A robot's camera head tilts through 200°. A servo holds one side; this part is the bearing journal on the other, and the head's leads must pass through it.
- Head: a 6 mm hole on the tilt axis, chamfered by 0.3 mm at its mouth, through a side wall 7 mm thick into the camera's room.
- Bush in the cradle: 6.5 mm bore, from 0.2 to 11.5 mm outside the head's face.
- Leads: a bundle 3.2 mm across, in a rubber sleeve 4.5 mm outside.
- The part must not stand into the camera's room, and the leads must not rub on the bush's end.
- Load: half of an 80 g head.
- 200 a year.

The bundle fixes the inside and the bush the outside, which leaves a thin tube. Stainless 303, turned and drilled from bar, keeps it stiff and smooth. Plastic walls of 1 mm would carry the head's 0.4 N too, at less than 1 N/mm², but would bend more and take knocks less well.

The bore is 4.3 mm, so the 4.5 mm rubber sleeve sits tight in it. The journal is 6.4 mm, which leaves 0.1 mm of play in the bush and a wall of 1.05 mm. For a head of 80 g that is ample.

The end in the head steps down to 5.97 mm over 5.5 mm, to be bonded into the 6 mm hole. The step stops in the hole's chamfer, which sets the depth to within 0.1 mm, and the end stays more than 1 mm short of the camera's room. Outside the head the journal is 12.5 mm long, so it stands 1 mm out of the bush and keeps the leads off the bush's edge. The outer edges of both ends are chamfered by 0.3 mm; the step's edge is not, as it seats in the hole's chamfer.

The model, in CadQuery:

```python
"""Camera pivot."""

import cadquery as cq

LEAD = 0.3  # chamfer of the outer edge at both ends
PIVOT_D, PIVOT_BORE, PIVOT_SEAT, PIVOT_LENGTH = 6, 4.3, 5.5, 18


def make_camera_pivot():
    """Hollow, for the head's leads. z = 0 is the free end, beyond the bush; the step, at the head's face, is at z = 12.5."""
    seat_r, shank_r = PIVOT_D / 2 - 0.015, PIVOT_D / 2 + 0.2
    step = PIVOT_LENGTH - PIVOT_SEAT
    return (
        cq.Workplane("XZ")
        .polyline(
            [
                (PIVOT_BORE / 2, PIVOT_LENGTH),
                (seat_r - LEAD, PIVOT_LENGTH),
                (seat_r, PIVOT_LENGTH - LEAD),
                (seat_r, step),
                (shank_r, step),
                (shank_r, LEAD),
                (shank_r - LEAD, 0),
                (PIVOT_BORE / 2, 0),
            ]
        )
        .close()
        .revolve(360, (0, 0, 0), (0, 1, 0))
    )


result = make_camera_pivot()
```
